The castor beam of a patrol robot rocks 4 degrees each way on this pin. All positions are measured rearward from the inner face of the front cheek.

- Cheeks: 3 mm aluminium sheet. The front one has a 12.1 mm hole; the rear one has a 16 mm hole and lies between 132.6 and 135.6 mm.
- Beam: two acetal bushes with a 16.08 mm bore, from 0.5 to 22.3 mm and from 110.3 to 132.1 mm.
- The pin goes in from the rear through a 32 mm hole in a wall, whose inner face is 19 mm behind the rear cheek.
- There is 36 mm of room ahead of the front cheek.
- Tightening must not pull the cheeks together, or the beam would jam.
- Load: 700 N across the pin, up to 45 mm ahead of or behind the beam's middle; road spray.

One per robot, 120 a year.

Tightening must not bend the cheeks, so the pin is clamped at one end only. A shoulder bears on the inner face of the front cheek, and a nut on the 20 mm long M12 end pulls it home. The head stands 0.8 mm clear of the rear cheek, which just supports the pin.

Stainless 303 turns well and stays smooth in spray, which the acetal bushes need. The pin is 15.94 mm in diameter. The cheek nearer the load takes up to 580 N, about 13 mm from the middle of its bush; bending is 580 × 13/398 = 19 MPa, so the bushes set the size rather than strength.

The head is 22 mm across, to pass the access hole, and 6 mm thick, to fit between cheek and wall. Two milled flats, 18 mm apart, take a spanner while the nut is tightened.

The model, in CadQuery:

```python
"""Pivot pin. Z runs rearward along it from the beam's middle, 66.3 mm behind the inner face of the front cheek."""

import cadquery as cq

THICK = 3.04
ROCKER_W = 128
PIN_D = 16
BUSH_RIM = 1.8
PIN_THREAD = 12
PIN_HEAD = 22
PIN_FLATS = 18
PIN_HEAD_H = 6
PIN_RELIEF = 0.8  # the nut clamps the front cheek to the pin's shoulder, and the head stands clear of the rear cheek
HANGER_Y = ROCKER_W / 2 + BUSH_RIM + 0.5 + THICK
PIN_NECK = HANGER_Y + PIN_RELIEF

shoulder, tip, r = THICK - HANGER_Y, -HANGER_Y - 17, PIN_D / 2 - 0.03

thread = (
    cq.Workplane("XY", origin=(0, 0, tip))
    .circle(PIN_THREAD / 2)
    .extrude(shoulder - tip)
    .faces("<Z")
    .edges()
    .chamfer(1)
)
shank = (
    cq.Workplane("XY", origin=(0, 0, shoulder))
    .circle(r)
    .extrude(PIN_NECK - shoulder)
    .faces("<Z")
    .edges()
    .chamfer(0.5)
)
flats = cq.Workplane("XY", origin=(0, 0, PIN_NECK)).box(
    PIN_FLATS, 2 * PIN_HEAD, PIN_HEAD_H, centered=(True, True, False)
)
head = (
    cq.Workplane("XY", origin=(0, 0, PIN_NECK))
    .circle(PIN_HEAD / 2)
    .extrude(PIN_HEAD_H)
    .faces(">Z")
    .edges()
    .chamfer(0.8)
    .intersect(flats)
)

result = shank.union(thread).union(head)
```
